This is the body of a fan-less servo motor. It holds the stator, joins two end shields and sheds about 260 W. Datum: front end face and motor axis; z rearward, y up, angles from +x toward +y.

- Stator: 180 mm diameter, z = 39 to 159, entering from the front; reaction torque 108 Nm. Hot, stator 120 °C and housing 110 °C.
- Winding heads: 33 mm beyond each stator end, within 80.5 mm radius.
- Shields: at z = 0 and 232, spigots 180.9 mm x 10 mm with O-rings; a 4 mm dowel clocks each, at 95.5 mm radius, 246°.
- Four 8 mm tie rods on a 215 mm circle at 45°, up to 10 kN each, passed in blind from the rear.
- Terminal box on top at z = 184: 41.6 mm pilot, four M5 screws on a 64 mm square, each through a 10 mm stop whose bare end stands on the housing and earths the box.
- Rating plate on the -x side, y = 42: 2 mm pins at z = 5 and 71.
- Within 200 mm square; coolant mist; 3,000 a year.

The section is the same from end to end, so an extruded 6063-T6 profile gives it without draft; aluminium also spreads the heat. It is 190 mm square, 232 mm long, with 5 mm outer walls round the corner ducts. Two fins in each duct, 9.4 mm apart, are meant to guide an 8 mm rod sideways. Between them its tip can stray 8.5 mm from the far hole toward the axis, and 4.6 mm away from it, so that way the fitter feels for the hole. As drawn the fins fail: they end 9.2 mm from the duct's inner wall, so a rod that lies on this wall slips under them, and its tip can stray about 29 mm. The fins must reach 3 mm further in; the 6.2 mm that is left then keeps the rod between them.

The stator seat is bored to 179.7 mm, a shrink of 0.3 mm. About 0.14 mm remains hot: 54 MPa of hoop stress in the 5.15 mm wall presses with 3.1 MPa and holds about 1.9 kNm at 0.1 friction. Cold, the hoop stress is 117 MPa. The stack stops on a 0.85 mm shoulder at z = 159. A 180.5 mm entry bore leads it in.

Both ends have 181 mm seats with a chamfered mouth for the O-ring. The ducts end short of the box screws, which leaves about 11 mm of metal for their threads. Spot faces 11 mm across and 0.4 mm deep give the earth contact.

CAD program (CadQuery, mm):

```python
"""Housing."""

from math import cos, hypot, radians, sin, tan
import cadquery as cq

SIDE = 190
HALF = SIDE / 2
CORNER_R = 32
HOUSING_Y = 73
HOUSING_END_Y = 305
HOUSING_L = HOUSING_END_Y - HOUSING_Y
CORNERS = (45, 135, 225, 315)
MOUNT_R = 215 / 2
SEAT_D = 181
SEAT_DEPTH = 10.5
JOINT_DOWEL = (4, 12)
JOINT_DOWEL_R = 95.5
JOINT_DOWEL_ANGLE = 246
JOINT_DOWEL_OUT = 5
HOUSING_BORE_D, HOUSING_WALL, ROD_GUIDE_GAP, ROD_GUIDE_W = 178, 5, 9.4, 4
PLATE_Y = 111
PLATE_HEIGHT = 42
PLATE_PIN_PITCH = 66
PLATE_PIN_D = 2
PLATE_PIN_L = 5
STATOR_D = 180
STATOR_SHRINK = 0.3
STATOR_ENTRY_D = 180.5
SHEET_T = 0.5
SHEETS = 240
STACK_Y, STACK_L = 112, SHEETS * SHEET_T
STACK_END_Y = STACK_Y + STACK_L
BOX_Y = 257
BOX_SCREW_PITCH = 64
BOND_D, BOND_DEPTH = 11, 0.4  # bare spot faces under the box's stops and screws, masked from the paint
OPENING_D = 42


def polar(radius, angle):
    return radius * cos(radians(angle)), radius * sin(radians(angle))


def grid(across, along):
    return [(i * across / 2, j * along / 2) for i, j in ((1, 1), (-1, 1), (-1, -1), (1, -1))]


def turned(points):
    """A closed outline of (radius, z) points, revolved about the Z axis."""
    return cq.Workplane("XZ").polyline(points).close().revolve(360, (0, 0, 0), (0, 1, 0))


def pin_seat(diameter, depth):
    """A blind hole that is reamed to its floor, so that the pin bottoms in the 118 degree cone."""
    core = diameter / 2 - 0.1
    return turned([(0, 0), (diameter / 2, 0), (diameter / 2, -depth), (core, -depth), (0, -depth - core / tan(radians(59)))])


JOINT_DOWEL_AT = polar(JOINT_DOWEL_R, JOINT_DOWEL_ANGLE)


def edge_radius(edge):
    center = edge.Center()
    return hypot(center.x, center.y)


def housing_extrusion():
    """The extruded profile: a round bore, and in each corner a duct with two fins that guide the tie rod."""
    duct_side = SIDE - 2 * HOUSING_WALL
    ducts = (
        cq.Workplane("XY")
        .rect(duct_side, duct_side)
        .extrude(HOUSING_L)
        .edges("|Z")
        .fillet(CORNER_R - HOUSING_WALL)
        .cut(cq.Workplane("XY").circle(STATOR_D / 2 + HOUSING_WALL).extrude(HOUSING_L))
    )
    ducts = ducts.edges("|Z").filter(lambda e: edge_radius(e) < STATOR_D / 2 + HOUSING_WALL + 1).fillet(3.5)
    fins = (
        cq.Workplane("XY")
        .center(MOUNT_R + 7, 0)
        .rarray(1, ROD_GUIDE_GAP + ROD_GUIDE_W, 1, 2)
        .slot2D(21, ROD_GUIDE_W)
        .extrude(HOUSING_L)
    )
    for angle in CORNERS:
        ducts = ducts.cut(fins.rotate((0, 0, 0), (0, 0, 1), angle))
    ducts = ducts.edges("|Z").filter(lambda e: edge_radius(e) > MOUNT_R + 6).fillet(1.5)
    return (
        cq.Workplane("XY")
        .rect(SIDE, SIDE)
        .extrude(HOUSING_L)
        .edges("|Z")
        .fillet(CORNER_R)
        .cut(cq.Workplane("XY").circle(HOUSING_BORE_D / 2).extrude(HOUSING_L))
        .cut(ducts)
    )


def seat_outline(face, way):
    return [(SEAT_D / 2 + 0.5, face), (SEAT_D / 2, face + way * 1.5), (SEAT_D / 2, face + way * SEAT_DEPTH)]


STATOR_SEAT_D = STATOR_D - STATOR_SHRINK
FRONT_BORE = [*seat_outline(0, 1), (STATOR_ENTRY_D / 2, SEAT_DEPTH + 1), (STATOR_ENTRY_D / 2, STACK_Y - HOUSING_Y - 6), (STATOR_SEAT_D / 2, STACK_Y - HOUSING_Y - 3),
              (STATOR_SEAT_D / 2, STACK_END_Y - HOUSING_Y), (HOUSING_BORE_D / 2 - 1, STACK_END_Y - HOUSING_Y)]  # the stack lies on the shoulder, and its length is free
REAR_BORE = [*seat_outline(HOUSING_L, -1), (HOUSING_BORE_D / 2 - 1, HOUSING_L - SEAT_DEPTH)]
BOX_SCREWS = grid(BOX_SCREW_PITCH, BOX_SCREW_PITCH)
JOINT_DOWEL_IN = JOINT_DOWEL[1] - JOINT_DOWEL_OUT
PLATE_PINS = (-PLATE_PIN_PITCH / 2, PLATE_PIN_PITCH / 2)

housing = housing_extrusion()
for bore in (FRONT_BORE, REAR_BORE):
    housing = housing.cut(turned([(0, bore[0][1]), *bore, (0, bore[-1][1])]))

# Opening under the terminal box, and its threads with their bare earthing faces
BOX_FACE = (0, HALF, BOX_Y - HOUSING_Y)
housing = (
    housing
    .cut(cq.Workplane("XZ", origin=BOX_FACE).circle(OPENING_D / 2).extrude(15))
    .cut(cq.Workplane("XZ", origin=BOX_FACE).pushPoints(BOX_SCREWS).circle(5 / 2).extrude(15))
    .cut(cq.Workplane("XZ", origin=BOX_FACE).pushPoints(BOX_SCREWS).circle(BOND_D / 2).extrude(BOND_DEPTH))
)

# A dowel hole in each end
dowel_hole = pin_seat(JOINT_DOWEL[0], JOINT_DOWEL_IN)
housing = (
    housing
    .cut(dowel_hole.rotate((0, 0, 0), (1, 0, 0), 180).translate((*JOINT_DOWEL_AT, 0)))
    .cut(dowel_hole.translate((*JOINT_DOWEL_AT, HOUSING_L)))
)

# Holes for the rating plate's pins
housing = housing.cut(
    cq.Workplane("YZ", origin=(-HALF, PLATE_HEIGHT, PLATE_Y - HOUSING_Y))
    .pushPoints([(0, z) for z in PLATE_PINS])
    .circle(PLATE_PIN_D / 2)
    .extrude(PLATE_PIN_L + 1)
)

result = housing
```
